Needed: 20,000 a year of the fixed half of a motor's power connector. It stays bonded on the aluminium frame when the cable's half is pulled off. Heights are above the frame's flat top.

- Frame window: 16.3 x 6.4 mm with round ends.
- Four pins, 1.5 mm across and 3.4 apart in one row, from -3 to 7.4: three phases and earth. They carry up to 15.6 A from an inverter. The earth pin is set 0.5 mm higher, to touch first.
- Leads are soldered to the pins' lower ends.
- The cable's half sits on top at height 3, held by four M2 screws that pass through at 20.6 x 12.5 mm into the frame.
- A 1 mm flat gasket between the halves, 22.3 x 12.4 outside and 17.9 x 8.0 inside, is to be squeezed by a fifth.
- It must be impossible to mate the wrong way round. Frame up to 90 °C.

Live pins beside a hot frame call for a flame-retardant, heat-resistant insulator: PBT-GF30 V0, injection moulded round the four pins, to hold them during soldering and mating. On a smooth pin only the plastic's shrinkage grips, and the soldering iron's heat can loosen that, so the pin can push out. Each hole therefore has a ring that fills a groove in its pin, at heights 1 to 2 in the plate, and 1.5 to 2.5 for earth. The pins' designer is asked for that groove: 1 mm wide and 0.2 mm deep, from 4 to 5 mm above each pin's lower end.

The plate is 27 x 19 x 3 mm. An oval skirt of 16.1 x 6.2 mm goes 4 mm down into the window with 0.1 mm of play a side. It locates the part and shields the solder joints from the aluminium. A shroud of the same outline rises to 8.2, above the pins' tips.

Walls 0.9 mm thick stand between the pins, 1.2 mm high above the floor and the full skirt depth below. A 1.6 mm rib on one side of the shroud stops a plug that is turned round. The gasket's groove is 0.8 mm deep for its 1 mm thickness, with 0.3 mm of room outside the rubber and 0.9 mm inside, so it can spread.

CAD program (CadQuery, mm):

```python
"""Socket base."""

import cadquery as cq

LEAD_IN = 0.4
GASKET_ROOM = 0.8
BLOCK_SCREWS = (20.6, 12.5)
M2_CLEAR = 2.3
BASE = (27, 19, 3)
WINDOW = (16.3, 6.4)
SEAL_WIDE = 3
PIN_D = 1.5
PIN_PITCH = 3.4
PIN_LOW = -3
EARTH_FIRST = 0.5  # the earth pin stands higher, and meets first
PIN_GROOVE = (4, 1, 0.2)  # start above the pin's lower end, width and depth
PIN_XS = [(k - 1.5) * PIN_PITCH for k in range(4)]  # U, V, W, earth
PIN_WALL = (0.9, 1.2)  # thickness and height; walls between the pins stand in the plug's nose, so the way from pin to pin is 3.5 long
SHROUD_TOP, SHROUD_WALL, SKIRT, PLUG_PLAY = 8.2, 0.8, 4, 0.1
PLUG_KEY_D, PLUG_KEY_AT = 1.6, -2  # a rib in the shroud's front wall; turned round, the plug stops on it with its contacts 2 above the pins
BLOCK_SPOTS = [(x * BLOCK_SCREWS[0] / 2, y * BLOCK_SCREWS[1] / 2) for x, y in ((1, 1), (-1, 1), (-1, -1), (1, -1))]


def oval(grow):
    """The frame's window, grown all round."""
    return WINDOW[0] + 2 * grow, WINDOW[1] + 2 * grow


def level(z):
    """A workplane at height z."""
    return cq.Workplane("XY", origin=(0, 0, z))


SHROUD_IN = -PLUG_PLAY - SHROUD_WALL  # how far the shroud's inside lies from the window's edge

outline = cq.Sketch().rect(BASE[0], BASE[1]).vertices().fillet(1)
base = cq.Workplane("XY").placeSketch(outline).extrude(BASE[2], taper=2)
base = base.cut(
    level(BASE[2] - GASKET_ROOM)
    .slot2D(*oval(SEAL_WIDE + 0.3))
    .slot2D(*oval(-PLUG_PLAY))
    .extrude(GASKET_ROOM)
)  # the gasket's groove

for start, long in ((BASE[2], SHROUD_TOP - BASE[2]), (0, -SKIRT)):
    base = base.union(level(start).slot2D(*oval(-PLUG_PLAY)).extrude(long, taper=0.6))
    base = base.cut(level(start).slot2D(*oval(SHROUD_IN)).extrude(long, taper=-0.6))

rim = base.faces(">Z").val().innerWires()[0]
base = base.newObject(rim.Edges()).chamfer(LEAD_IN)

base = base.union(
    cq.Workplane(
        obj=cq.Solid.makeCone(
            PLUG_KEY_D / 2,
            PLUG_KEY_D / 2 - 0.05,
            SHROUD_TOP - BASE[2],
            pnt=cq.Vector(0, PLUG_KEY_AT, BASE[2]),
        )
    )
)

for start, long in ((BASE[2], PIN_WALL[1]), (0, -SKIRT)):  # walls between the pins, and between their solder joints
    base = base.union(
        level(start)
        .rarray(PIN_PITCH, 1, 3, 1)
        .rect(PIN_WALL[0], WINDOW[1] - 1)
        .extrude(long, taper=0.6)
    )

base = (
    base.copyWorkplane(level(BASE[2]))
    .pushPoints([(x, 0) for x in PIN_XS])
    .hole(PIN_D)  # the pins are moulded in
)

for x in PIN_XS:
    groove = level(PIN_LOW + EARTH_FIRST * (x == PIN_XS[3]) + PIN_GROOVE[0]).center(x, 0)
    # a ring in each hole fills its pin's groove, so the pin can't push out
    base = base.union(
        groove.circle(PIN_D / 2 + 0.1).circle(PIN_D / 2 - PIN_GROOVE[2]).extrude(PIN_GROOVE[1])
    )

base = base.copyWorkplane(level(BASE[2])).pushPoints(BLOCK_SPOTS).hole(M2_CLEAR)

result = base
```
